An adjustable stop on a syringe pump's guide rod ends the pusher's travel, and this is its upper half, made 1,000 times a year. The rod is 7.92 mm thick and greased, with friction that can fall to 0.1, and its axis lies 11.4 mm above the deck; the lower half has two M2.5 threads 6.3 mm to either side of that axis, the user reaches the screws from above with a key, and the pusher, which has an 11 mm bush flush in its face around the rod, runs against the stop with 195 N, at which the motor's current is set to stall. Whatever length the stop takes along the rod is lost to the plunger's stroke.

Friction alone has to hold this stop, since the rod must stay smooth for the pusher. The rod is gripped from both sides, so 195 N needs 195 / (2 × 0.1) = 975 N of squeeze, or about 490 N from each M2.5 screw.

I mill the half ring from 6061-T6 with an 8 mm bore. Its flat face stops 0.4 mm short of the rod's axis, so the screws press on the rod before the two halves can meet.

The outside is 18 mm. The pusher therefore lands on its own body around the 11 mm bush as well as on the bush, and the ring still clears the deck by 2.4 mm.

Along the rod it measures 7 mm. That leaves 1.1 mm of wall on either side of the 4.8 mm counterbores, and more would cost stroke. The counterbores end 3 mm above the rod's axis, with 2.6 mm of metal under the heads.

The part in FreeCAD (millimetres):

```python
"""Collar cap."""

import math

import FreeCAD as App
import Part
from FreeCAD import Vector

ROD_BORE = 8
COLLAR_D = 18
COLLAR_T = 7
COLLAR_GAP = 0.8
COLLAR_SCREW_X, COLLAR_SEAT, COLLAR_CBORE, COLLAR_CLEAR = 6.3, 3, 4.8, 2.7


def collar_half():
    y = -COLLAR_T / 2
    z = COLLAR_GAP / 2
    r_out, r_in = COLLAR_D / 2, ROD_BORE / 2
    x_out = math.sqrt(r_out**2 - z**2)
    x_in = math.sqrt(r_in**2 - z**2)
    outer = Part.Arc(Vector(x_out, y, z), Vector(0, y, r_out), Vector(-x_out, y, z))
    left = Part.LineSegment(Vector(-x_out, y, z), Vector(-x_in, y, z))
    inner = Part.Arc(Vector(-x_in, y, z), Vector(0, y, r_in), Vector(x_in, y, z))
    right = Part.LineSegment(Vector(x_in, y, z), Vector(x_out, y, z))
    profile = Part.Wire([c.toShape() for c in (outer, left, inner, right)])
    return Part.Face(profile).extrude(Vector(0, COLLAR_T, 0))


cap = collar_half()
for x in (-COLLAR_SCREW_X, COLLAR_SCREW_X):
    clearance = Part.makeCylinder(COLLAR_CLEAR / 2, COLLAR_D / 2, Vector(x, 0, 0))
    counterbore = Part.makeCylinder(
        COLLAR_CBORE / 2, COLLAR_D / 2 - COLLAR_SEAT, Vector(x, 0, COLLAR_SEAT)
    )
    cap = cap.cut(clearance).cut(counterbore)

result = cap.removeSplitter()
Part.show(result)
```
